- Turns the cam that charges a switch's closing spring. A hand lever drives it through a ratchet.
- Datum: the cam's middle; U along the axis.
- Cam: 12 wide, bore 16, with a 5 × 5 × 12 key to DIN 6885 A.
- Two plain bushes, bore 16, at U ±23 to ±35.
- Holding wheel at U −41.5 to −36.7 and ratchet wheel at 47 to 52. Both have 16 mm bores with two flats 13 apart, square to the key's direction. A 1.5 mm thrust ring lies outside the ratchet wheel.
- Hand lever: bore 12, U 54 to 87.5. It swings 50° freely on the shaft and must not rub on the wheel.
- Holding wheel and lever must be kept from sliding off.
- Loads: 2.4 kN across the cam; 36 Nm from ratchet wheel to cam.
- Greased; 10,000 chargings. 2000 a year.

Bending decides the material. The cam's 2.4 kN over 58 mm between bush centres gives 35 Nm. With the keyway cut, a 16 mm shaft keeps about 323 mm³, so the stress is 108 MPa, and the torque adds some 50 MPa of shear. Tempered 42CrMo4 takes this repeatedly and needs no hardening after machining. It is turned from bar and ground centreless, 0.05 under the bushes' bore.

The keyway is 3 deep and exactly as long as the cam is wide. Flats are milled from each end inward and stop at U −36.7 and 47. The shoulders left there place the wheels, while cam and bushes still slide over the full diameter.

At U 53.8 the shaft steps down to 12 mm for the lever. The step stands 0.3 beyond the thrust ring, so the lever runs against the shaft and not against the wheel. Grooves for a 16 mm circlip and an 8 mm E-clip retain the holding wheel and the lever.

The model, in CadQuery:

```python
"""Camshaft. Along x about the cam, its keyway upward. The wheels sit on flats, the left one behind a circlip DIN 471 16; the handle turns on the thin end, behind an E-clip DIN 6799 8."""

import cadquery as cq

BOTH = (-1, 1)
POLE_PITCH = 115
POLES = [(k - 1.5) * POLE_PITCH for k in range(4)]  # N, L1, L2, L3
MID = POLES[2]  # middle of the front cover and the mechanism
SLOT_X = 136.5
PLAY = 0.2
RUN = 0.05
SPINDLE_D = 12
CAMSHAFT_D = 16
CAMSHAFT_FLATS = 13
CAM_T = 12
KEY_W = 5
KEY_FLOOR = 5
HOLDING_U, HOLDING_T, RATCHET_U, ROOT_U, HANDLE_W = -41.5, 4.8, 47, 54, 17
WHEEL_SEATS = [(HOLDING_U + HOLDING_T, HOLDING_U - 2.8), (RATCHET_U, ROOT_U - PLAY)]  # the camshaft's flats, from their shoulders outward


def turned(*steps, start=0, edge=0):
    """A round piece along x from its steps (diameter, length). Edge breaks both ends."""
    outline, x = [], start
    for diameter, length in steps:
        outline += [(x, -diameter / 2), (x + length, -diameter / 2)]
        x += length
    if edge:
        (x0, r0), (x1, r1) = outline[0], outline[-1]
        outline = [(x0, r0 + edge), (x0 + edge, r0), *outline[1:-1], (x1 - edge, r1), (x1, r1 + edge)]
    return (
        cq.Workplane("XZ")
        .polyline([(start, 0), *outline, (x, 0)])
        .close()
        .revolve(360, (0, 0, 0), (1, 0, 0))
    )


step, clip = WHEEL_SEATS[1][1], SLOT_X - MID + HANDLE_W / 2 + PLAY
steps = [(CAMSHAFT_D - RUN, 1.7), (15.2, 1.1), (CAMSHAFT_D - RUN, step - HOLDING_U), (SPINDLE_D - RUN, clip - step), (8, 1.05), (SPINDLE_D - RUN, 2)]
shaft = turned(*steps, start=WHEEL_SEATS[0][1], edge=0.5)

for start, end in WHEEL_SEATS:
    flats = (
        cq.Workplane("YZ", origin=(start, 0, 0))
        .pushPoints([(0, s * ((CAMSHAFT_FLATS - RUN) / 2 + 2)) for s in BOTH])
        .rect(20, 4)
        .extrude(end - start)
    )
    shaft = shaft.cut(flats)

keyway = cq.Workplane("XY", origin=(0, 0, KEY_FLOOR)).slot2D(CAM_T, KEY_W).extrude(KEY_W)
shaft = shaft.cut(keyway)

result = shaft
```
